Close the top of a caster's swivel housing against dust and hair. Take the housing's top face as zero, and depths downward in mm.

The housing has a 24.7 bore, flared by 0.2 a side in its top 0.4. A steel stem stands in the middle and doesn't turn with the housing. Its collar, 14.5 across, has its underside at zero; below that the stem is 12.5 across down to 2.0. There it stands on a 20 mm washer, which also stays still while the housing turns. Your piece turns with the housing, must touch neither stem nor washer, and should sit flush. It carries no load. It goes in from above before the stem does. 100,000 a year, black.

The cap lies in the 2 mm between washer and collar, so it is a flat disc 2 mm thick, flush with the housing. Six crush ribs on its rim hold it in the 24.7 mm bore.

Everything near the middle moves against it, so it keeps 0.3 mm away. The hole is 13.1 mm round the 12.5 mm stem. A recess 22 mm across and 0.3 mm deep clears the washer. At the top the hole opens to 15.1 mm, 0.3 mm deep, so the collar overlaps the lip and dust has to turn a corner.

Unfilled nylon gives a little when pressed in, and one simple injection mould makes it. A plain rim of 24.78 mm would grip by 0.08 mm, less than the scatter of such mouldings. A loose cap is still caught between washer and collar, but it drops 0.3 mm onto the washer and rubs there, which the brief forbids. So the rim is only 24.5 mm and carries six small crush ribs, 0.25 mm high and tapering out towards the underside. They measure 25 mm across, and still grip by 0.1 mm when cap and bore are each 0.1 mm off the wrong way. With both off the other way, rim and bore are 24.6 mm each, so only the ribs are squeezed. They are at full height from 0.75 mm above the underside, because the bore's flare leaves only the lowest 1.6 mm of the rim to grip. Between the ribs a slit of about 0.1 mm stays open, narrower than the gap round the stem.

The model, in CadQuery:

```python
"""Dust cap. It shuts the barrel, and is caught between the washer below and the collar, which overlaps its lip.

z runs up from the cap's underside, so the housing's top face is at z = 2.
"""

import cadquery as cq

SWIVEL_BEARING = (10, 24, 9)  # 51100 thrust bearing, greased, static rating 15.3 kN: it takes the weight
RIM_PLAY = 0.2  # the rim is this much smaller than its seat: only the crush ribs grip
RIBS, RIB_H, RIB_W = 6, 0.25, 1  # each is the corner of a square bar sunk in the rim; its width is from corner to corner
SHOULDER = 1
DUST_GAP = 0.3  # the dust cap lies flush in the barrel's top, and reaches in under the collar with this gap
SPIGOT_D, SPIGOT_H = 12.5, 2  # the stem stands on the washer over the swivel bearing
DUST_SEAT_D = 24.7
COLLAR_D = 14.5

RIM_R = (DUST_SEAT_D - RIM_PLAY) / 2
FOOT_R = RIM_R - RIB_H / 2  # the ribs' feet start inside the rim

cap = (
    cq.Workplane("XY")
    .circle(RIM_R)
    .extrude(SPIGOT_H)
    .faces("<Z")
    .workplane()
    .circle(SWIVEL_BEARING[1] / 2 - SHOULDER)
    .cutBlind(-DUST_GAP)
    .faces(">Z")
    .workplane()
    .cboreHole(SPIGOT_D + 2 * DUST_GAP, COLLAR_D + 2 * DUST_GAP, DUST_GAP)
)

# The cone tapers the ribs' feet by 1 in 2; they are at full height well below the flare of the seat's mouth
ribs = (
    cq.Workplane("XY")
    .polarArray(RIM_R + RIB_H - RIB_W / 2, 180 / RIBS, 360, RIBS)
    .polygon(4, RIB_W)
    .extrude(SPIGOT_H)
    .intersect(cq.Solid.makeCone(FOOT_R, FOOT_R + SPIGOT_H / 2, SPIGOT_H))
)

result = cap.union(ribs)
```
